Inside a mower's hub motor, this part joins the stator to the fixed axle. Distances run outward along the axle from the face of its 19 mm collar. The axle's knurled seat is 15.03 mm thick and runs from 0 to 8.5 mm. The stator, bonded on, has a 76 mm bore and lies between −11.2 and +6.8 mm; its coil ends begin at a radius of 43 mm. The turning hub leaves little room: screw bosses at radii from 15.5 to 23.5 mm reach in to +5.3 mm, the outer bearing and its housing, up to 15.6 mm in radius, begin at +9.8 mm, and its wall is at +12.8 mm. The gap between stator and magnets is only 0.5 mm. Peak torque is 8 N m. A 4.5 mm lead runs inward from the coils on the collar's side and must be tied down. Production is 100,000 a year.

With a 0.5 mm magnetic gap, the stator must sit true to the axle. The part is die-cast in A380 for its dished shape, and then its bore and the stator's seat are turned in one chucking, so that they share one centre.

A 3 mm web joins hub and rim. It lies from 0.8 to 3.8 mm, which keeps 1.5 mm between it and the turning screw bosses. The rim is about 2.7 mm thick and carries the stator along its full 18 mm. A small flange at its outer end, 40.5 mm in radius, locates the stator and stays inside the coils. In sharp corners a die casting tends to crack, so the web meets hub and rim with a radius of 1 mm, or 0.5 mm at the step beside the collar, which is only 0.8 mm high.

The hub is pressed over the knurl, against the collar. Peak torque shears that seat with 8,000 / (7.5 × 400 mm²) = 2.7 MPa, and the glue with only 0.05 MPa.

Five 14 mm windows lighten the web. The lead lies on the spoke between two of them, and a cable tie passes through a pair of 4 mm holes beside it.

The part in OpenSCAD (millimetres):

```openscad
// Stator carrier. z runs outward along the axle, and the collar's face lies at z = 18.2.

$fn = 180;
eps = 0.01;

WALL = 3;
LEAD_IN = 0.5;
// radii in the web's hollow corners, and at the low step beside the collar
WEB_COVE = 1;
STEP_COVE = 0.5;
STATOR_BORE = 76;
STATOR_Z = 7;
STATOR_L = 18;
AXLE_D = 15;
COLLAR = [19, 8, 18.2];
OUTER_BEARING_Z = 28;
WAVE_WASHER = 0.8;
CARRIER_WEB = 19;
LEAD_TIE = [4.5, 29];
AXLE_SHOULDER = OUTER_BEARING_Z - WAVE_WASHER;
CARRIER_END = AXLE_SHOULDER - 0.5;

rim = STATOR_BORE / 2 - 0.03;
top = STATOR_Z + STATOR_L;
foot = COLLAR[2];
web_top = CARRIER_WEB + WALL;

function unit(v) = v / norm(v);

// The arc that rounds a corner on the way from one point to the next.
function cove(from, corner, to, radius, steps = 16) =
    let (
        u = unit(from - corner),
        v = unit(to - corner),
        half = acos(u * v) / 2,
        inward = unit(u + v),
        across = unit(u - v),
        centre = corner + inward * radius / sin(half)
    )
    [for (k = [0 : steps])
        let (a = (90 - half) * (1 - 2 * k / steps))
        centre + radius * (across * sin(a) - inward * cos(a))];

// A tapered cutter through the web: d across at the web's low face, wider at its top.
module window(d, draft = 3) {
    flare = tan(draft);
    translate([0, 0, CARRIER_WEB - eps])
        cylinder(h = WALL + 2 * eps,
                 r1 = d / 2 - eps * flare,
                 r2 = d / 2 + (WALL + eps) * flare);
}

module section() {
    // A die casting tends to crack in sharp hollow corners
    polygon(concat(
        [[AXLE_D / 2 + LEAD_IN, foot], [11.7, foot]],
        cove([11.7, foot], [12, CARRIER_WEB], [34.9, CARRIER_WEB], STEP_COVE),
        cove([12, CARRIER_WEB], [34.9, CARRIER_WEB], [35.3, STATOR_Z], WEB_COVE),
        [
            [35.3, STATOR_Z],
            [rim - LEAD_IN, STATOR_Z],
            [rim, STATOR_Z + LEAD_IN],
            [rim, top],
            [40.5, top],
            [40.4, top + 2.5],
            [35.3, top + 2.5]
        ],
        cove([35.3, top + 2.5], [35, web_top], [12, web_top], WEB_COVE),
        cove([35, web_top], [12, web_top], [11.7, CARRIER_END], WEB_COVE),
        [
            [11.7, CARRIER_END],
            [AXLE_D / 2, CARRIER_END],
            [AXLE_D / 2, foot + LEAD_IN]
        ]
    ));
}

difference() {
    rotate_extrude() section();

    for (k = [0 : 4])
        rotate([0, 0, 54 + 72 * k]) translate([24, 0, 0]) window(14);

    // the lead lies on a spoke, and is tied through the small ones
    for (side = [1, -1])
        translate([side * LEAD_TIE[0], LEAD_TIE[1], 0]) window(4);
}
```
